Service staff look at the drive through an opening in the truck's front cover several times a month. It needs a lid that opens without tools and can't rattle loose. 150 a year.

From the middle of the opening:
- The opening is 390 wide and 108 high with 12 corners, in a 4 mm plastic cover.
- Behind it is a ledge, 4 back from the cover's face and curved to a 2,176 radius about an upright axis. The ledge stops 14 below the middle; under that there is 6 of free depth behind the lid.
- Two magnets sit flush in the ledge, 180 to each side and 2 above the middle. Each pulls 12 N.

The lid should open with a light push of one finger.

The magnets settle the material: a lid of mild steel needs no catch, hinge or insert. I use 1.52 mm S235, laser-cut, rolled to the ledge's 2,176 radius so that it lies flat on both magnets, and powder-coated white.

It measures 386 x 104 with 10 corners, which leaves an even 2 gap. The sheet lies about 2.5 below the cover's face, where passing pallets don't catch it.

Opening uses the ledge's lower end as a fulcrum. The magnets pull 24 N at 16 above it. A fingertip centred 6 above the lower edge has 32 of lever, so 24 x 16 / 32 = 12 N tips the top out by about 10, enough to grasp. Pushing higher up only presses the lid onto its ledge, so it doesn't open by accident.

The lid weighs about 0.5 kg and can drop only 2 before it rests on the opening's lower edge.

The part in CadQuery (millimetres):

```python
"""Hatch. x runs across, y up and z out of the cover; the middle of the opening is at x = 0, y = 443, where the lid's back lies at z = 38.8."""

import math
import cadquery as cq

T2 = 1.52
WALL = 4
CREASE_X = 218
CREASE_DEPTH = 32
CROWN_APEX = 52
CROWN_R = 2180
HATCH_W = 386
HATCH_H = 104
HATCH_Z = 443
CROWN_AXIS = CROWN_APEX - CROWN_R * math.hypot(1, (CROWN_APEX - CREASE_DEPTH) / CREASE_X)


def crowned(inner, t):
    """A sheet that is rolled about the axis of the cover's crown."""
    return (
        cq.Workplane("XZ", origin=(0, HATCH_Z, CROWN_AXIS))
        .circle(inner + t)
        .circle(inner)
        .extrude(100, both=True)
    )


result = (
    cq.Workplane("XY", origin=(0, HATCH_Z, 0))
    .rect(HATCH_W, HATCH_H)
    .extrude(100)
    .edges("|Z")
    .fillet(10)
    .intersect(crowned(CROWN_R - WALL, T2))
)
```
